Coolant must be thrown off before it reaches the front lip seal of a grinder's work head. We need the turning ring that does this, 300 a year.

The datum is the front face of the fixed ring round it. The spindle nose is 122.9 mm in diameter to 13 mm behind that face, then widens to 125. The fixed bore is 156 mm for the first 2.5 mm and 154 mm behind that. A collecting groove runs from 7 to 14 mm back, where the seal begins. It drains through a 3 mm radial hole at the bottom, 9 mm behind the face.

The spindle turns at up to 250 rpm. The seal must be changeable from the front, so the ring has to come off that way.

Always wet and never painted, this ring is stainless 303, turned from tube. At 153 mm outside it leaves 0.5 mm a side in the fixed bore, tight enough for a labyrinth and safe from touching. Its bore of 123 mm slides onto the nose with 0.1 mm of play, and its 13 mm width ends where the nose widens.

Left open, that play would be a gap of 0.05 mm a side under the ring from front to rear, and coolant could creep through it to the seal without being thrown off. So the front half of the bore is smeared with a non-hardening, coolant-proof sealing compound each time the ring goes on. The nose pushes the surplus out at the front, away from the seal, and there it is wiped away. The ring can still be drawn off.

Two grooves, 1.5 mm wide and 2 mm deep, break up the film of coolant creeping inward. The first starts 1 mm behind the face, within reach of two hooks through the wider mouth of the fixed bore, so it also serves to draw the ring off.

Three M4 set screws hold it. They lie 9 mm behind the face, in line with the drain, and their 2 mm key passes through that 3 mm hole. No screw head shows at the front and no press fit has to be broken.

The part in build123d (millimetres):

```python
"""Flinger."""

import math
from collections import namedtuple
from dataclasses import dataclass
from build123d import *

Thread = namedtuple("Thread", "name d pitch core clear")
M4 = Thread("M4", 4, 0.7, 3.3, 4.5)
carbide_point = 140
run_out = 2  # pitches drilled below a blind thread
Groove = namedtuple("Groove", "mouth floor z w")  # from one diameter to another, from z rearward


@dataclass(frozen=True)
class Holes:
    """Like holes. Each place lies at a mouth, with its z out of the metal; with a thread, depth is the thread's."""
    places: list
    d: float
    depth: float
    thread: Thread = None
    sink: tuple = None
    through: bool = False
    reamed: bool = False
    point: float = carbide_point

    @property
    def drilled(self):
        return self.depth + (0 if self.through else run_out * self.thread.pitch if self.thread else 0.6 * self.reamed)

    @property
    def tip(self):
        return self.d / 2 * math.tan(math.radians(90 - self.point / 2))


def tapped(places, thread, depth, **more):
    return Holes(places, thread.core, depth, thread, **more)


def spaced(count, first=0):
    return [first + k * 360 / count for k in range(count)]


def polar(d, angle, z=0):
    return Vector(d / 2 * math.cos(math.radians(angle)), d / 2 * math.sin(math.radians(angle)), z)


def facing(point, way):
    return Location(Plane(origin=point, z_dir=way))


def radial(d, angles, z):
    return [facing(polar(d, a, z), polar(2, a)) for a in angles]


def steps(*lands):
    """A stepped outline from lands (diameter, from z, to z, chamfer in front, chamfer behind), front to rear."""
    return [point for d, z0, z1, c0, c1 in lands for point in ((d, z0, c0), (d, z1, c1))]


def chamfered(outside, inside):
    """The corners (diameter, z) of a turned piece's half section, with its chamfers cut."""
    ring, corners = outside + inside[::-1], []
    for before, (d, z, c), after in zip([ring[-1], *ring], ring, [*ring[1:], ring[0]]):
        for other in (before, after) if c else ():
            part = c / math.hypot((other[0] - d) / 2, other[1] - z)
            corners.append((d + (other[0] - d) * part, z + (other[1] - z) * part))
        if not c and (d, z) not in corners:
            corners.append((d, z))
    return corners


def half_section(outside, inside):
    with BuildSketch(Plane.XZ) as section:
        Polygon(*[(d / 2, z) for d, z in chamfered(outside, inside)][::-1], align=None)
    return section.sketch


def ring_section(outer, inner, z0, z1, c=0):
    return half_section(steps((outer, z0, z1, c, c)), steps((inner, z0, z1, c * bool(inner), c * bool(inner))))


def recess(*grooves):
    for g in grooves:
        revolve(ring_section(max(g.mouth, g.floor), min(g.mouth, g.floor), g.z, g.z + g.w), Axis.Z, mode=Mode.SUBTRACT)


def drill(*patterns):
    for holes in patterns:
        lands = [holes.sink] if holes.sink else []
        lands += [(holes.thread.d, holes.depth)] if holes.thread else []
        lands += [(holes.d, holes.drilled)] if not (holes.thread and holes.through) else []
        tops = [0, *(depth for _, depth in lands)]
        wall = steps(*[(d, -depth, -top, 0, 0) for (d, depth), top in zip(lands, tops)][::-1])
        tool = Solid.revolve(half_section(wall, steps((0, -holes.drilled - (0 if holes.through else holes.tip), 0, 0, 0))).face(), 360, Axis.Z)
        with Locations(*holes.places):
            add(tool, mode=Mode.SUBTRACT)


flange_t = 20
raised_h = 26
flinger_d = 153
nose_d = 123
y_raised = -flange_t - raised_h
y_front_seal = -32
labyrinth_gap = 0.5
sump = Groove(flinger_d + 2 * labyrinth_gap, 162, y_front_seal - 7, 7)  # gathers what passes the flinger
y_drain = sump.z + 2
flinger_w = 13
flinger_outside = steps((flinger_d, 0, flinger_w, 0.3, 0.3))
flinger_inside = steps((nose_d, 0, flinger_w, 0.3, 0.6))  # at fitting, sealing compound in the front half fills the play on the nose
flinger_grooves = [Groove(flinger_d, flinger_d - 4, z, 1.5) for z in (1, 4)]  # labyrinth
flinger_angles = spaced(3, 90)
flinger_taps = tapped(radial(flinger_d, flinger_angles, y_drain - y_raised), M4, (flinger_d - nose_d) / 2 + 0.2, through=True)

with BuildPart() as flinger:
    revolve(half_section(flinger_outside, flinger_inside), Axis.Z)
    recess(*flinger_grooves)
    drill(flinger_taps)

result = flinger.part
```
